In an air gripper a piston pushes each finger's heel through a flat steel wing. A roller in the heel takes that push, so that the wing doesn't scrape as the finger swings 20°.

From the axle's centre:
- The axle is fixed in the heel, hard, 3.015 mm across.
- The roller sits between two cheeks 3.7 mm apart.
- The cheeks reach 2.3 mm toward the wing and must never touch it.
- The hollow in the heel has a radius of 2.9 mm.
- The wing's end is flat and hardened, 4 mm wide along the axle and 2 mm thick. The contact wanders 1.1 mm across that thickness.

The push is 52 N in a normal grip and 104 N if one finger takes everything. Greased, up to 150 cycles a minute, 12,000 rollers a year.

Between the cheeks' 2.3 mm and the hollow's 2.9 mm I take the middle: a radius of 2.6 mm, so 0.3 mm is free on both sides. The width is 3.2 mm, which leaves 0.5 mm in the fork.

The line contact decides the material. At 104 N over the 3 mm between the chamfers the peak pressure on the flat wing is √(104 × 115,000 / (π × 3 × 2.6)) ≈ 700 MPa. Bearing steel 100Cr6, turned from bar, hardened and ground, takes that well. The bore is 3.045 mm and runs plain on the axle with 0.03 mm of play. Its pressure is only 104 / (3.0 × 3.2) = 11 MPa, so it needs grease and no needles. Both rims have a 0.1 mm chamfer, which keeps the contact long.

The model, in OpenSCAD:

```openscad
// Side roller. The axle runs along Z; one end face lies on z = 0, so the axle's centre is at half the width, z = 1.6.

$fn = 96;

running_play = 0.03;
press_tight = 0.015;
roller_d = 5.2;
roller_w = 3.2;
axle_d = 3;
roller_edge = 0.1;

eps = 0.01;

module roller(d, length, edge, bore) {
    difference() {
        rotate_extrude()
            polygon([
                [0, 0],
                [d / 2 - edge, 0],
                [d / 2, edge],
                [d / 2, length - edge],
                [d / 2 - edge, length],
                [0, length]
            ]);
        translate([0, 0, -eps])
            cylinder(d = bore, h = length + 2 * eps);
    }
}

roller(roller_d, roller_w, roller_edge, axle_d + press_tight + running_play);
```
